Seal between a housing and its bottom cover, IP54. Coordinates in the plane of the joint, x along the housing's centre line.

- Rebate that holds it: 47.6 mm wide, from x = -76.8 to -18.2, rear corners R8.8.
- Opening to keep free: 43 mm wide from x = -66.2 to -26, then 31 mm wide back to x = -75.
- Gap when the cover is screwed down: 1.35 mm.
- M2.5 screws pass at (-72, ±18.5) and (-22.3, ±9.5).
- Beside each screw, on the side away from the opening, the cover bears on the housing with a pad 5 mm wide, up to 5 mm long from the screw's centre.
- The lead enters through the front of the rebate in a rubber grommet, 9 mm wide and 3.5 mm thick along x, centred at (-22.5, -17) and flush with the rebate's floor. The seal must press on it.
- The cover is plastic, held by only those four screws, so the seal must be soft.
- Opened rarely, for service. 400 a year.

With four small screws in a plastic cover, a solid rubber sheet would bow the cover between them. Closed-cell foam seals at low pressure. A 2 mm sheet in the 1.35 mm gap is squeezed by a third.

The outline stays 0.1 mm inside the rebate so that it drops in without wrinkling. The inside follows the opening. That leaves a band 2.2 mm wide along the sides and 1.7 mm at the back. At the front it is up to 7.7 mm wide and covers the grommet.

The screws have 2.9 mm holes, and the foam is cut away outside them, where the cover's pads touch the housing. An unbroken band remains between each screw and the opening, so a leak along a screw stays outside the seal.

The part is flat and laser cut from sheet, with no tool to pay for.

CAD program (build123d, mm):

```python
"""Cover gasket."""

from math import copysign
from build123d import *

def both_sides(*points):
    return [(x, side * y) for x, y in points for side in (-1, 1)]


BOX_END, BOX_W, BOX_R = -78, 50, 10  # drive compartment
WELL_END, WELL_W, WELL_R = -75, 31, 3.5  # room for board and gear bridge
BAY_END, BAY_FRONT, BAY_W, BAY_R = -66.2, -26, 43, 4  # motor bay
LIP = 1.2
REBATE_FRONT = -18.2
GASKET_T = 2
M25_CLEAR = 2.9
CRANK_AT = (-52, 0)
LID_SCREWS = both_sides((-72, 18.5), (-42, 21))
COVER_SCREWS = LID_SCREWS[:2] + both_sides((-22.3, 9.5))


def span(x0, x1, width, radius, mode=Mode.ADD):
    """A rounded rectangle from x0 to x1 in the open sketch."""
    with Locations(((x0 + x1) / 2, 0)):
        RectangleRounded(x1 - x0, width, radius, mode=mode)


def box_outline(inset=0, front=0):
    with BuildSketch() as box:
        with Locations((BOX_END + inset, 0)):
            Rectangle(front - BOX_END - inset, BOX_W - 2 * inset, align=(Align.MIN, Align.CENTER))
        fillet(box.vertices().group_by(Axis.X)[0], BOX_R - inset)
        fillet(box.vertices().group_by(Axis.X)[-1], WELL_R)
    return box.sketch


def bay_outline():
    with BuildSketch() as bay:
        span(BAY_END, BAY_FRONT, BAY_W, BAY_R)
        span(WELL_END, CRANK_AT[0], WELL_W, WELL_R)
    return bay.sketch


def feet(screws):
    """Pads beside the screws, outside the seal, by which a cover bears on the body."""
    with BuildSketch() as pads:
        for x, y in screws:
            with Locations(Pos(x, y) * Rot(0, 0, 0 if x > BAY_FRONT else copysign(90, y))):
                Rectangle(8, 5, align=(Align.MIN, Align.CENTER))
    return pads.sketch


outline = box_outline(LIP + 0.1, REBATE_FRONT - 0.1)
openings = [bay_outline()]
screws = COVER_SCREWS
hole = M25_CLEAR

with BuildPart() as sheet:
    with BuildSketch():
        add(outline)
        add([*openings, feet(screws)], mode=Mode.SUBTRACT)
        with Locations(*screws):
            Circle(hole / 2, mode=Mode.SUBTRACT)
    extrude(amount=GASKET_T)

result = sheet.part
```
